- Centres a tool plate on a robot's tool flange.
- Flange: steel, with a recess of 25 H7, 6 mm deep.
- Tool plate: aluminium, 12 mm thick, with a 25 mm hole right through. It lies flat on the flange.
- The ring stays in the flange when tools are changed. The plate must slide on and off by hand, and come back to within 0.1 mm.
- Four screws carry the load, and a separate pin stops the plate from turning.
- Nothing may stand out beyond the plate.
- Quantity: 30 a year.

The ring needs two fits on one nominal size: tight in the flange, free in the plate. So it has two diameters.

The lower 6 mm is 25.04 mm across. Even in the widest H7 bore, 25.021 mm, it is still pressed in by about 0.02 mm, so it stays put when a tool comes off. The upper 8 mm is 24.94 mm, which leaves 0.06 mm in the plate's hole: free by hand, and inside the 0.1 mm asked. It ends 4 mm below the plate's outer face.

Both ends have a 0.5 mm chamfer, one to start the press and one to lead the plate on. The bore is 18 mm.

Steel C45 keeps its size through many tool changes, where aluminium on aluminium would gall. The ring is turned complete from bar. Screws and pin carry the load, so it needs no hardening.

The part in build123d (millimetres):

```python
"""Centring ring."""

from build123d import *

def turned(profile, mode=Mode.ADD, at=Location(), points=((0, 0),)):
    """A revolve of (radius, z) corners about the z of at."""
    half = Face(Wire.make_polygon([(r, 0, z) for r, z in profile]))
    with Locations(*(at * Pos(x, y) for x, y in points)):
        add(Solid.revolve(half, 360, Axis.Z), mode=mode)


CENTRING_RING_PROFILE = [(9, -6), (12.02, -6), (12.52, -5.5), (12.52, -0.2), (12.47, 0), (12.47, 7.5), (11.97, 8), (9, 8)]  # pressed into the flange, free in the plate
profile = CENTRING_RING_PROFILE

with BuildPart() as part:
    turned(profile)

result = part.part
```
